Staff must read at a glance what each drawer of an emergency cart contains, and the ward changes the labels itself. Design what holds the label on the drawer's pull.

The pull's face is upright and bowed outward, at a radius of 3,403 mm. In the middle it is 35 mm high, and fingers grip its lower edge from behind. The label is a paper card, 110 x 25 mm and 0.3 mm thick. It has to be changed without tools while the holder stays in place, and must be shielded from wet wiping at the front. Sleeves and tubing brush past, so the holder should stand out no more than 3 mm. There are five on each cart, 15,000 a year.

The card has to be seen and shielded, so the holder is a clear window, moulded in polycarbonate. It is 120 x 26 mm and lies 5 mm below the pull's top, which leaves 4 mm free above the gripping edge.

Its back follows the pull's bow and is glued on along a border: 4 mm wide at the sides and 3 mm at the bottom. The top is open. The pocket is 112 mm wide and 23 mm deep, so a 25 mm card stands 2 mm proud and can be pulled out with the fingers.

The pocket's front is flat while the pull behind it is bowed, so the gap is smallest in the middle. It is 0.6 mm there, twice the card's thickness, and about 1 mm at the ends. The window is 1.6 mm thick in the middle, and the whole holder stands out 2.2 mm.

The model, in FreeCAD:

```python
"""Label holder."""

import FreeCAD as App
import Part
from FreeCAD import Vector

FRONT_Y = -238
FRONT_BOW = 3400
PULL_T, LABEL_W, LABEL_H, LABEL_Z = 3, 120, 26, -18

# a strip of the ring that follows the bowed face of the drawer front
center = Vector(0, FRONT_Y + FRONT_BOW, LABEL_Z - LABEL_H / 2)
outer = Part.makeCylinder(FRONT_BOW + PULL_T + 2.2, LABEL_H, center)
inner = Part.makeCylinder(FRONT_BOW + PULL_T, LABEL_H, center)
strip = Part.makeBox(
    LABEL_W, 20, LABEL_H, Vector(-LABEL_W / 2, FRONT_Y - 10, LABEL_Z - LABEL_H / 2)
)
holder = strip.common(outer).cut(inner)

pocket = Part.makeBox(
    LABEL_W - 8,
    10,
    LABEL_H,
    Vector(-(LABEL_W - 8) / 2, FRONT_Y - PULL_T + 4.4 - 5, LABEL_Z + 3 - LABEL_H / 2),
)
holder = holder.cut(pocket)  # the card slips in from above

result = holder.removeSplitter()
Part.show(result)
```
